The free end of a 20 mm ball screw, 258 mm beyond its bearings, has to be kept central inside the hollow aluminium rod that it drives. The rod's bore is 35 mm. It slides past at 24 mm/s while the screw turns at 287 rpm, in a film of grease. The guide sits on a 12 mm journal that stands 16.3 mm out of the screw's end and is closed by a 20 mm washer. It carries no thrust, only the screw's sag and whip. Air has to pass it as the rod moves, and it may warm up by 50 degrees. We build 300 actuators a year with one in each.

Something that rubs on the rod's bore at about 0.5 m/s under almost no load should be softer than the bore and slide well with little grease. Acetal does both and turns cleanly from bar.

The outside is 34.6 mm, which leaves 0.2 mm a side. Over 50 degrees the acetal grows about 0.19 mm across, so it can't seize. The length is 16 mm on a journal of 16.3, so the washer seats on steel and the plastic is never squeezed.

Three 3 mm holes on a 25 mm circle let the air through, just outside the washer's edge. The front rim has a 1 mm chamfer to lead the rod on at assembly.

The part in CadQuery (millimetres):

```python
"""Tip guide."""

import cadquery as cq

LEAD_IN = 0.5
AIRWAY_D = 3
TIP_D, TIP_BORE, TIP_L, TIP_PCD = 34.6, 12.1, 16, 25

result = (
    cq.Workplane("XY")
    .circle(TIP_D / 2)
    .extrude(TIP_L)
    .faces(">Z")
    .edges()
    .chamfer(1)
    .faces(">Z")
    .workplane()
    .hole(TIP_BORE)
    .faces(">Z")
    .edges(cq.selectors.RadiusNthSelector(0))
    .chamfer(LEAD_IN)
    .faces(">Z")
    .workplane()
    .polarArray(TIP_PCD / 2, 0, 360, 3)
    .hole(AIRWAY_D)  # air passes as the tube moves
)
```
